An 06B chain joins the two axles on each side of a pipe crawler. This part lifts its lower run to take up wear, and the chain slides over it.

Requirements, in mm from the midpoint between the axles:
- Sprockets with 18 teeth at x ±285.2; the lower run's pitch line lies at y −27.4, its link plates are 8.2 high.
- Lift the run by 22 to 36, which takes up 3 mm of chain.
- Guided by two fixed 5 mm pins at (±15, −15.5) that stand 22.5 out of the inner wall.
- Room 25 wide between two flat walls, floor at y −36.
- Two M8 screws push from below at x ±22, 14 from the inner wall.
- Chain pull up to 1,650 N, in oil, at walking pace or less.
- 40 a year.

The chain rubs on this part in oil, so it is acetal, which slides well on steel and needs no roller or bearing. At full lift the run bends by 7.7° at each end, and 1,650 N of pull presses down with 2 × 1,650 × sin 7.7° = 442 N. The flat underside passes that straight to the two screws.

It is a block of 60 × 26, milled from plate. The top corners are rounded by 12, so that the chain runs on and off without an edge. At 24.6 thick it has 0.2 play to each wall and cannot tip.

Two upright slots, 5.3 wide with 14 of travel, run on the pins and give the whole range from 22 to 36. They are deep for their width, so they are milled half from each side.

CAD program (CadQuery, mm):

```python
"""Chain tensioner."""

import math
import cadquery as cq

CHAIN_PITCH = 9.525
SPROCKET_TEETH = 18
WALL_IN, PLATE_T, CASE_OUT, CASE_WALL = 57, 8, 93, 3  # WALL_IN and CASE_OUT are from the crawler's centre plane, the others are thicknesses
WALL_OUT = WALL_IN + PLATE_T
CHAIN_H = 8.2
CHAIN_R = CHAIN_PITCH / 2 / math.sin(math.pi / SPROCKET_TEETH)
GUIDE_SIZE, GUIDE_PLAY, GUIDE_LIFT, GUIDE_TRAVEL, GUIDE_PINS = (60, 26), 0.2, 24, 14, [(-15, -15.5), (15, -15.5)]
GUIDE_T, GUIDE_PIN = CASE_OUT - CASE_WALL - WALL_OUT - 2 * GUIDE_PLAY, (5, 30)
GUIDE_TOP = GUIDE_LIFT - CHAIN_R - CHAIN_H / 2
GUIDE_SLOTS = [(x, GUIDE_TOP - GUIDE_SIZE[1] / 2) for x, _ in GUIDE_PINS]

low = GUIDE_TOP - GUIDE_SIZE[1]
slot_w = GUIDE_PIN[0] + 0.3
slots = (
    cq.Workplane("XY")
    .pushPoints(GUIDE_SLOTS)
    .slot2D(GUIDE_TRAVEL + slot_w, slot_w, 90)
    .extrude(GUIDE_T)
)
shoe = (
    cq.Workplane("XY", origin=(0, low, 0))
    .box(GUIDE_SIZE[0], GUIDE_SIZE[1], GUIDE_T, centered=(True, False, False))
    .edges("|Z").edges("<Y").fillet(3)
    .edges("|Z").edges(">Y").fillet(12)
    .cut(slots)
)

result = shoe
```
